Along the leading edge of a drone's inner wing, the upper and lower plastic skins, each 0.9 mm thick, need something between them to be bonded to, and it must keep the nose in shape against wind and knocks. The section is the same from 100 to 440 mm out on each wing: 8 mm behind the leading edge the skins' outer faces lie 9.2 mm above and 6.0 mm below the chord line, and the ribs begin 8.1 mm behind the edge. Equal lengths are wanted, two to a wing and 240 a year, and mass matters.

The strip has to follow the tight curve of the nose on two faces, so it is printed in PA12 powder. Because the section is constant, one piece 169.8 mm long fits all four places, left or right, with 0.1 mm left at each end for the joint.

Its outer faces follow the inside of the skins with 0.15 mm for epoxy. It reaches back to 8 mm behind the leading edge, just short of the ribs, which gives each skin a bonding land about 7 mm deep.

Solid nylon there would be weight without use. The back is hollowed into an open channel with walls of about 1.1 mm above and 1.3 mm below, and powder leaves it freely. The front 3 mm stays solid, where knocks land.

CAD program (CadQuery, mm):

```python
"""Inner nose strip. A channel behind the leading edge, which both skins are bonded on.

x points forward, with the leading edge at x = 118; y runs out from the drone's middle, and the chord line lies at z = 0.
"""

import math
import cadquery as cq

BOND, SEAM = 0.15, 0.1  # epoxy lines at moulded faces, and at a skin's trimmed edges
TRAILING_X = -142
ROOT_CHORD = 260
ROOT_Y = 100
JOINT_Y = 440
SKIN, EDGE = 0.9, 1.05  # walls, and half the trailing edge
NOSE_STRIP = 8
STRIP_WALL = 0.9
WING_FOIL = {1: (0.074, 0.145), -1: (0.048, 0.065)}  # upper and lower side: crest by chord, slope of the trailing wedge
WEDGE = 56  # straight run ahead of the trailing edge
NOSE_JOINTS = (ROOT_Y, (ROOT_Y + JOINT_Y) / 2)  # ends of the nose strip


def ordinate(s, chord, crest, slope):
    """Height of one side at s behind the nose: a NACA nose up to the crest at 30%, a blend, and the straight wedge."""
    naca = lambda u: 0.2969 * math.sqrt(u) - 0.126 * u - 0.3516 * u ** 2 + 0.2843 * u ** 3 - 0.1015 * u ** 4
    front, back = 0.3 * chord, chord - WEDGE
    if s <= front:
        return crest * chord * naca(s / chord) / naca(0.3)
    if s >= back:
        return EDGE + slope * (chord - s)
    t = (s - front) / (back - front)
    return crest * chord * (1 + 2 * t) * (1 - t) ** 2 + (EDGE + slope * WEDGE) * t * t * (3 - 2 * t) + slope * (back - front) * t * t * (1 - t)


def foil_points(nose, chord, foil, side, inset=0.0, short=0.0):
    """One side of a section, from the nose to short ahead of the trailing edge."""
    points = [(nose - inset, 0)]
    for s in ((chord - short) * (i / 16) ** 2 for i in range(1, 17)):
        low, z, high = (ordinate(s + step, chord, *foil[side]) for step in (-0.01, 0, 0.01))
        lean = math.atan((high - low) / 0.02)
        back = inset * math.sin(lean) if s < chord - WEDGE else 0
        down = inset * math.cos(lean) if s < chord - WEDGE else inset / math.cos(lean)
        points.append((nose - s - back, side * (z - down)))
    return points


nose = TRAILING_X + ROOT_CHORD
start, end = NOSE_JOINTS[0] + SEAM, NOSE_JOINTS[1] - SEAM
section = cq.Workplane("XZ", origin=(0, end, 0))

# the room inside the skins, which stops short of the trailing edge
upper, lower = (foil_points(nose, ROOT_CHORD, WING_FOIL, side, inset=SKIN + BOND, short=16) for side in (1, -1))
knots = [float(i) for i in range(len(upper))]
room = (
    section.spline(upper, parameters=knots)
    .lineTo(*lower[-1])
    .spline(lower[::-1], parameters=knots)
    .close()
    .extrude(end - start)
)

# what lies less than NOSE_STRIP behind the leading edge
front = (
    cq.Workplane("XY")
    .box(NOSE_STRIP + 5, end - start + 2, 60, centered=(False, True, True))
    .translate((nose - NOSE_STRIP, (start + end) / 2, 0))
)

wall = SKIN + BOND + STRIP_WALL


def spot(s, side):
    return nose - s, side * (ordinate(s, ROOT_CHORD, *WING_FOIL[side]) - wall * (1 + 1.8 / s))


steps = (4.2, 6, NOSE_STRIP + 1)
hollow = (
    cq.Workplane("XZ", origin=(0, end + 1, 0))
    .polyline([spot(s, 1) for s in steps] + [spot(s, -1) for s in steps[::-1]])
    .close()
    .extrude(end - start + 2)
)

result = room.intersect(front).cut(hollow)
```
